This is the lower half of the skirt across the robot's rear. Ten a year, painted, wiped daily, knocked by shoes and trolleys.

Heights are from the floor; lengths run along the wall from its middle.
- Path of the wall's middle: radius 2,400 for 5 degrees each side, 5 mm straight, radius 93 for 70 degrees, 8 mm straight.
- The upper half begins at 183. The seam should be 2 mm.
- Keep at least 30 mm off the floor.
- Two 19.8 mm bumper spacers and a cable pass through at −110, 0 and 110, height 83. The spacers carry the bumper's loads to the chassis and must not bear on this part.
- Joining blocks are bonded behind it at ±174. Each has a screw at height 176 that is driven from outside, through an opening 52 mm wide.

The wall curves in plan only, so it can start as a flat strip. I laser-cut 4 mm ABS and bend it hot over a form, which costs one simple form instead of a mould. The strip is about 672 mm long.

It runs from 35 to 181 mm high. That gives the 2 mm seam and some margin over the floor.

Three 22 mm holes at height 83 leave about 1 mm round the spacers, so the bumper's loads pass by. The cable uses the middle one.

The screws lie just under the seam. I therefore cut notches into the top edge instead of separate windows: 52 mm wide and 12 mm deep, with 7 mm corner radii. A driver gets in there, and the openings read as part of the seam.

CAD program (build123d, mm):

```python
"""Rear lower band."""

import math
from build123d import *

SEAM_GAP = 2
SKIRT_WALL = 4
SKIRT_FOOT = 35
SKIRT_SPLIT = 182
SKIRT_FLAT = 5
FRONT_END = (-1, 443, 1200, 6, 188, 77, 6)
REAR_END = (1, 426, 2400, 5, 93, 70, 8)
TAB_RAMP = 25
TAB_ROUND = 12
LOW_TAB_TOP = 284
POCKET_AT, POCKET_LENGTH, POCKET_DEPTH = {FRONT_END: 180, REAR_END: 174}, 52, 12
BUMPER_Z = 83
BUMPER_SCREW_X = 110
SPACER_D = 20
BUMPER_WAYS = (-BUMPER_SCREW_X, 0, BUMPER_SCREW_X)  # through a skirt end, for the bumper's two spacers and its lead
UP = (0, 0, 1)
ON_FLOOR = (Align.CENTER, Align.CENTER, Align.MIN)


def sin(degrees):
    return math.sin(math.radians(degrees))


def cos(degrees):
    return math.cos(math.radians(degrees))


def facing(at, way, x_dir=None):
    """A place at a point, with its z along way."""
    return Location(Plane(Vector(at), x_dir=x_dir, z_dir=Vector(way)))


def along_skirt(end, s, out=0):
    """The point s along a skirt end from its middle (toward +x), out from the middle of its wall, and the normal there."""
    way, reach, crown, crown_angle, corner, corner_angle, _ = end
    x, y, heading, left = 0, reach, 0, abs(s)
    for radius, size in ((crown, crown_angle), (0, SKIRT_FLAT), (corner, corner_angle), (0, 99)):
        run = min(left, math.radians(size) * radius if radius else size)
        new = heading + math.degrees(run / radius) if radius else heading
        x += radius * (sin(new) - sin(heading)) if radius else run * cos(heading)
        y += radius * (cos(new) - cos(heading)) if radius else -run * sin(heading)
        heading, left = new, left - run
    normal = Vector(math.copysign(sin(heading), s), way * cos(heading))
    return Vector(math.copysign(x, s), way * y) + normal * out, normal


def skirt_stations(end):
    """Where the arcs and flats of a skirt end meet, from one edge to the other."""
    _, _, crown, crown_angle, corner, corner_angle, last = end
    runs = (math.radians(crown_angle) * crown, SKIRT_FLAT, math.radians(corner_angle) * corner, last)
    half = [sum(runs[:k]) for k in range(1, 5)]
    return [-s for s in half[::-1]] + half


def skirt_line(end, out):
    s = skirt_stations(end)
    spans = [[along_skirt(end, v, out)[0] for v in (a, (a + b) / 2, b)] for a, b in zip(s, s[1:])]
    return [Edge.make_three_point_arc(*p) if k % 2 else Edge.make_line(p[0], p[2]) for k, p in enumerate(spans)]


def between(one, other):
    """The plan between two lines that run the same way."""
    return Face(Wire([*one, *other, Edge.make_line(one[0] @ 0, other[0] @ 0), Edge.make_line(one[-1] @ 1, other[-1] @ 1)]))


def across_wall(end, span, z_root, z_tip, ramp, radius):
    """A tab or notch whose two ends, at span, each stand square to the skirt's wall."""
    halves, back = [], math.copysign(10, z_root - z_tip)
    for s, way in zip(span, (1, -1)):
        at, normal = along_skirt(end, s)
        onward = (along_skirt(end, s + way * 0.01)[0] - along_skirt(end, s - way * 0.01)[0]).normalized()
        shape = ((-60, z_root + back), (-60, z_root), (-ramp / 2, z_root), (ramp / 2, z_tip), (170, z_tip), (170, z_root + back))
        face = Face(Wire.make_polygon([at - normal * 80 + onward * u + Vector(0, 0, z) for u, z in shape]))
        bends = [v for v in face.vertices() if abs((Vector(v) - at).dot(onward)) < 20 and (ramp or abs(v.Z - z_tip) < 1)]
        halves.append(Solid.extrude(face.fillet_2d(radius, bends), normal * 110))
    return halves[0] & halves[1]


def pocket_spans(end):
    return [(s - POCKET_LENGTH / 2, s + POCKET_LENGTH / 2) for s in (-POCKET_AT[end], POCKET_AT[end])]


def pierce(way, d, *spots, depth=10):
    """Holes along way through the sheet at each spot of the open part."""
    with Locations(*[facing(spot, way) for spot in spots]):
        Cylinder(d / 2, depth, mode=Mode.SUBTRACT)


end = REAR_END
bottom = SKIRT_FOOT
top = SKIRT_SPLIT - SEAM_GAP / 2
tabs = ()
notches = pocket_spans(REAR_END)

plan = between(skirt_line(end, SKIRT_WALL / 2), skirt_line(end, -SKIRT_WALL / 2))
with BuildPart() as band:
    with Locations((0, 0, bottom)):
        Box(1000, 1100, top - bottom, align=ON_FLOOR)
    for span in tabs:
        add(across_wall(end, span, top, LOW_TAB_TOP, TAB_RAMP, TAB_ROUND))
    for span in notches:
        add(across_wall(end, span, top + 5, top - POCKET_DEPTH, 0, 7), mode=Mode.SUBTRACT)
    extrude(plan, 300, dir=UP, mode=Mode.INTERSECT)
    for at, normal in (along_skirt(end, s) for s in BUMPER_WAYS):
        pierce(normal, SPACER_D + 2, at + Vector(0, 0, BUMPER_Z))

result = band.part
```
